A robot vacuum's bumper has to be pushed forward again after every knock, with 2.5 to 4.5 N in total over its 4 mm of travel; it also shifts 2 mm to either side. Take the axis of the one fixing screw, at its seat, as datum: the seat is a flat post 6 mm across for a 2.9 mm screw with an 8.5 mm flange head, and the bumper's upright inner wall is an arc of 173 mm radius whose centre lies 155 mm behind the screw. There is room from 13 mm below the seat to 11 mm above it and 60 mm to each side, except that the caster's round well rises to 9.2 mm below the seat and reaches 6.7 mm ahead of the screw, in household dust and damp, and 300,000 are needed a year.

One strip with two wings does the job of two coil springs and their seats. It is stamped from hard 301 stainless, which resists damp. The foot lies on the post, and a bend of 1.5 mm inner radius turns the strip upright, so that the wings flex toward the bumper but are stiff vertically.

Each wing is 8 mm wide and 0.3 mm thick, and flexes over about 43 mm from the foot's edge. That gives 3 × 193,000 × 0.018 / 43³ = 0.13 N/mm. The shape is drawn as fitted, with the wings 5.3 degrees forward and their tips on the bumper wall. For preload the tips must be formed about 11 mm further forward: 2.9 N at rest for the pair, and 3.9 N after 4 mm more. Stress then peaks near 700 MPa, which hard strip stands. The foot is 10 mm wide, with a 3.2 mm hole.

Square-cut ends would meet the curved wall at 5.3 + 16 = 21.3 degrees, and would scrape the bumper's plastic whenever it shifts sideways. So the last 3 mm of each wing are bent 45 degrees rearward at 2 mm inner radius, and a round back slides on the wall. It touches 43 mm from the foot's edge, which is the flexing length above.

The part in CadQuery (millimetres):

```python
"""Leaf spring. Two wings that press the bumper out, and a foot for its screw.

The origin is on the axis of the bumper's arc, at floor level; the screw's seat, the brief's datum, is at (0, -155, 42.4). Forward is -y, up is +z."""

import math
import cadquery as cq

CLEAR = 3.2


def polar(r, degrees, centre=(0, 0)):
    return centre[0] + r * math.cos(math.radians(degrees)), centre[1] + r * math.sin(math.radians(degrees))


LEAF_BOSS, LEAF_SEAT, LEAF_Y, LEAF_T = (0, -155), 42.4, -162.4, 0.3
LEAF_MID, LEAF_WING, LEAF_WIDE, LEAF_ANGLE, LEAF_BEND = 8, 40, 8, 5.3, 1.5
LEAF_TOE, TOE_TURN, TOE_BEND = 3, 45, 2  # each wing's bent end: length from its corner, degrees rearward, inner radius

LEAF_TOP, LEAF_FOOT = LEAF_SEAT - LEAF_BEND - 0.5, (5, 4.5)  # the foot's half width, and its reach past the screw

# each wing's end turns rearward, so that a round back slides on the bumper's wall
way, corner = TOE_TURN - LEAF_ANGLE, polar(LEAF_WING, -LEAF_ANGLE, (LEAF_MID, LEAF_Y))
tip = polar(LEAF_TOE, way, corner)
front = polar(LEAF_T / math.cos(math.radians(TOE_TURN / 2)), way - TOE_TURN / 2 - 90, corner)
wing = [(LEAF_MID, LEAF_Y - LEAF_T), front, polar(LEAF_T, way - 90, tip), tip, corner, (LEAF_MID, LEAF_Y)]
wings = (
    cq.Sketch()
    .polygon(wing + [(-x, y) for x, y in wing[::-1]] + wing[:1])
    .vertices(">>Y[1]")  # the inner corners
    .fillet(TOE_BEND)
    .reset()
    .vertices("<Y")  # the outer corners
    .fillet(TOE_BEND + LEAF_T)
    .reset()
)
leaf = cq.Workplane("XY", origin=(0, 0, LEAF_TOP - LEAF_WIDE)).placeSketch(wings).extrude(LEAF_WIDE)

end = LEAF_BOSS[1] + LEAF_FOOT[1]
foot = (
    cq.Workplane("YZ")
    .moveTo(LEAF_Y, LEAF_TOP)
    .lineTo(LEAF_Y, LEAF_SEAT - LEAF_BEND)
    .tangentArcPoint((LEAF_Y + LEAF_BEND, LEAF_SEAT), relative=False)
    .lineTo(end, LEAF_SEAT)
    .lineTo(end, LEAF_SEAT + LEAF_T)
    .lineTo(LEAF_Y + LEAF_BEND, LEAF_SEAT + LEAF_T)
    .tangentArcPoint((LEAF_Y - LEAF_T, LEAF_SEAT - LEAF_BEND), relative=False)
    .lineTo(LEAF_Y - LEAF_T, LEAF_TOP)
    .close()
    .extrude(LEAF_FOOT[0], both=True)
)
bore = cq.Workplane("XY", origin=(*LEAF_BOSS, LEAF_SEAT)).circle(CLEAR / 2).extrude(1)

result = leaf.union(foot).cut(bore)
```
